Fine swarf and coolant must be kept out of a ball nut by a wiper at each end, the same piece at both, 400 a year in all. It sits in a round recess 40.5 mm wide, 7 mm deep at one end and 9 at the other, and may stand out by up to 1 mm. Through it turns a right-handed screw with 10 mm lead, 31.5 mm over its crest and 26.9 at the root of its groove for 6 mm balls, at up to 2,500 rpm. Two opposite M4 screws come in radially, 3.5 mm above the recess floor, and end 18.45 mm from the axis. Counted from where the groove crosses the floor, the way it climbs, they stand at 153.5 and 333.5 degrees at one end, and at 57.2 and 237.2 at the other. Drag should stay near 0.1 N m, and grease is present.

The lips have to follow a helical groove and still give way, which calls for thin, springy fingers. PA12 sintered from powder makes that form without a tool, and 400 a year wouldn't justify a mould with a helical core.

Sixteen fingers, 0.8 mm thick and 6.5 long, carry lips with the screw's own form, drawn 0.2 mm tight. Bending them by that much strains the root by 1.5 x 0.8 x 0.2 / 6² = 0.7% and presses each lip on with about 1.2 N. At a friction of 0.2 the drag is 16 x 1.2 x 0.2 x 15.75 = 60 N mm, or 0.06 N m. Behind them a 1 mm web follows the screw with 0.4 mm of play. The slits between the fingers are 0.5 mm wide, though, and run right through the lips to the web's gap, so the wiper strips off coarser chips but doesn't keep fine swarf and coolant out. The machine's designer is therefore asked for a closed cover that keeps both off the screw wherever the nut stands in its 78 mm of travel. It reaches from the screw's bearings to past its free end, 240 mm in all, and clears the nut's 80 mm flange. The wiper is the second barrier behind it, and without the cover the nut isn't fit to run among fine swarf or coolant.

A rim on the same web, 40.1 mm across, stands round the fingers and leaves them free to move. It has four 4.2 mm holes, one pair for each end of the nut. The screw tips stand in them and key the wiper without squeezing it.

The model, in FreeCAD:

```python
"""Wiper. A notched rim, a web that runs close to the shaft, and a crown of fingers whose lips press on crest and groove."""

from math import cos, radians, sin, sqrt

import FreeCAD as App
import Part
from FreeCAD import Vector

LEAD = 10
BALL_D, BALL_CIRCLE_D = 6, 33
ARCH_R, CONTACT_ANGLE = 3.17, 45  # gothic arch, 0.528 of the ball
CONTACT_CLIMB = 5  # the helix and the working thrust move the contact so many degrees up the flank
FLANK_PLAY = 0.018  # along the screw: each ball bears at two points, clear of the other flanks
ROOT_R, CREST_R = 2.5, 0.3  # the root clears the ball; returning balls roll over the rounded edges of the crest
ARCH_RADIAL = (ARCH_R - BALL_D / 2) * cos(radians(CONTACT_ANGLE - CONTACT_CLIMB))
ARCH_AXIAL = (ARCH_R - BALL_D / 2) * sin(radians(CONTACT_ANGLE - CONTACT_CLIMB)) - FLANK_PLAY
SHAFT_D = 31.5
EDGE = 0.4
BREAK = 0.2
FILLET = 0.6
SEAM, PLAIN_L = 80, 66
PORT_ANGLE = 247.5
SPREAD = 0.06  # offset between the ball tracks of the nut's two halves: 0.035 takes up the play, 0.025 is about 3.5 kN of preload
LOCK_ANGLES = (96, 276)
WINDOW_Z, WINDOW_ANGLE = 36, 185
HALF_STEP = 6 * LEAD + SPREAD
PLAIN_WINDOW_Z = WINDOW_Z + HALF_STEP - SEAM
RECESS_D = 40.5
FRONT_RECESS, REAR_FLOOR = 7, PLAIN_L - 9
WIPER_L, WIPER_D, RIM_T, WEB_T, WEB_PLAY = 7.5, RECESS_D - 0.4, 1.5, 1, 0.4
FINGER_T, SLIT_W, LIP_T, LIP_PRESS = 0.8, 0.5, 1, 0.2  # drawn free: the shaft springs each lip out by LIP_PRESS
NOTCHES, NOTCH_W, NOTCH_DEPTH = 16, 1.6, 0.8
SCREW_D = 4
SCREW_Z = 3.5
KEYHOLE_D = SCREW_D + 0.2  # the screws' tips stand in holes of the rim: they key it and don't squeeze it
FRONT_SCREWS, REAR_SCREWS = (PORT_ANGLE - 180, PORT_ANGLE), LOCK_ANGLES

ORIGIN, AXIS = Vector(0, 0, 0), Vector(0, 0, 1)


def track_phase(first):
    """Height at which a nut half's ball track passes angle 0; first is the height of its first ball-return window, centred on a crest."""
    return (first + LEAD / 2 - LEAD * WINDOW_ANGLE / 360) % LEAD


def track_angle(z, phase):
    return (z - phase) * 360 / LEAD


def arc(centre, start, end):
    """The shorter arc about centre from start to end."""
    middle = (start + end) * 0.5 - centre
    middle = centre + middle * ((start - centre).Length / middle.Length)
    return Part.Arc(start, middle, end).toShape()


def groove_section(play):
    """The shaft's gothic arch, rounded out into the crest."""
    crest = SHAFT_D / 2 + 0.01 + play
    # centres of the upper flank, the root and the upper edge of the crest
    flank = Vector(BALL_CIRCLE_D / 2 + play + ARCH_RADIAL, 0, -ARCH_AXIAL)
    root = Vector(flank.x - sqrt((ARCH_R - ROOT_R)**2 - ARCH_AXIAL**2), 0, 0)
    edge_x = crest - CREST_R
    edge = Vector(edge_x, 0, flank.z + sqrt((ARCH_R + CREST_R)**2 - (flank.x - edge_x)**2))

    root_end = flank + (root - flank) * (ARCH_R / (ARCH_R - ROOT_R))
    flank_end = flank + (edge - flank) * (ARCH_R / (ARCH_R + CREST_R))
    edge_end = Vector(crest, 0, edge.z)
    outside = Vector(crest + BALL_D / 2, 0, edge.z)
    half = Part.Wire([
        arc(flank, root_end, flank_end),
        arc(edge, flank_end, edge_end),
        Part.LineSegment(edge_end, outside).toShape(),
    ])
    joins = [
        arc(root, Vector(root_end.x, 0, -root_end.z), root_end),
        Part.LineSegment(outside, Vector(outside.x, 0, -outside.z)).toShape(),
    ]
    edges = half.Edges + half.mirror(ORIGIN, AXIS).Edges + joins
    return Part.Wire(Part.sortEdges(edges)[0])


def screw_form(play, z):
    """A slice of the shaft about the height z, with radial play."""
    start = z - LEAD / 2
    path = Part.Wire(Part.makeHelix(LEAD, LEAD, BALL_CIRCLE_D / 2))
    turn = path.makePipeShell([groove_section(play)], True, True)
    turn = turn.rotated(ORIGIN, AXIS, track_angle(start, 0)).translated(Vector(0, 0, start))
    return Part.makeCylinder(SHAFT_D / 2 + play, 2 * LIP_T, Vector(0, 0, z - LIP_T)).cut(turn)


inner, rim = SHAFT_D / 2 + WEB_PLAY + BREAK, WIPER_D / 2
outer, lip = inner + FINGER_T, WIPER_L - LIP_T
holes = [*[track_angle(FRONT_RECESS, track_phase(WINDOW_Z)) - a for a in FRONT_SCREWS],
         *[a - track_angle(REAR_FLOOR, track_phase(PLAIN_WINDOW_Z)) for a in REAR_SCREWS]]

points = [(0, 0), (rim - FILLET, 0), (rim, FILLET), (rim, WIPER_L), (rim - RIM_T, WIPER_L), (rim - RIM_T, WEB_T), (outer, WEB_T),
          (outer, WIPER_L), (0, WIPER_L), (0, lip), (inner, lip), (inner, WEB_T), (0, WEB_T), (0, 0)]
profile = Part.Face(Part.makePolygon([Vector(x, 0, z) for x, z in points]))
wiper = profile.revolve(ORIGIN, AXIS, 360)

for play, z in ((WEB_PLAY, WEB_T / 2), (-LIP_PRESS, WIPER_L - LIP_T / 2)):
    wiper = wiper.cut(screw_form(play, z))

slit = Part.makeBox(BALL_D, SLIT_W, WIPER_L, Vector(outer + BREAK - BALL_D, -SLIT_W / 2, WEB_T))
notch = Part.makeBox(RIM_T + EDGE, NOTCH_W, NOTCH_DEPTH + EDGE,
                     Vector(rim - RIM_T - EDGE / 2, -NOTCH_W / 2, WIPER_L - NOTCH_DEPTH))
for tool in (slit, notch):
    wiper = wiper.cut([tool.rotated(ORIGIN, AXIS, i * 360 / NOTCHES) for i in range(NOTCHES)])

keyhole = Part.makeCylinder(KEYHOLE_D / 2, RIM_T + 2 * EDGE, Vector(rim - RIM_T - EDGE, 0, SCREW_Z), Vector(1, 0, 0))
wiper = wiper.cut([keyhole.rotated(ORIGIN, AXIS, a) for a in holes])

result = wiper.removeSplitter()
Part.show(result)
```
